- Catches fluff and hair before they reach the pleated paper filter of a robot vacuum cleaner.
- It lies in a frame's pocket, against the inside of the front wall. There the pocket is 76.7 x 33.9 mm, with corners of 0.4 mm.
- Air enters through three windows in that wall, each 22.7 x 29.2 mm, side by side with 2 mm bars between them.
- The paper filter starts 1.6 mm behind the wall.
- Air flow: about 6.5 litres a second, which presses the mesh away from the wall.
- The owner knocks and brushes it clean from the window side.
- 200,000 a year.

With 1.6 mm of depth and a full stream of air, only a thin open cloth will do. Nylon mesh 0.3 mm thick leaves 1.3 mm before the paper, so fluff on the mesh doesn't press into the pleats.

It is cut from the roll on a steel-rule die, as a plain rectangle of 76.4 x 33.6 mm with 1 mm corners. That leaves about 0.15 mm on each side in the pocket, so it drops in flat and centres itself.

The air tries to lift it off the wall, so it needs a bond. It laps the windows by 2.2 mm all round, and this border and the two bars take the glue. The windows have 1,990 mm² in all, so the air meets the mesh at about 3.3 m/s.

CAD program (CadQuery, mm):

```python
"""Filter mesh."""

import cadquery as cq

FILTER_SIZE = (80, 37.2, 15)
FILTER_WALL = 1.4

FILTER_POCKET = (FILTER_SIZE[0] - 2 * FILTER_WALL, FILTER_SIZE[1] - 2 * FILTER_WALL)
MESH = (FILTER_POCKET[0] - 0.8, FILTER_POCKET[1] - 0.8)
MESH_T = 0.3

result = (
    cq.Workplane("XY")
    .rect(*MESH)
    .extrude(MESH_T)
    .edges("|Z")
    .fillet(1)
)
```
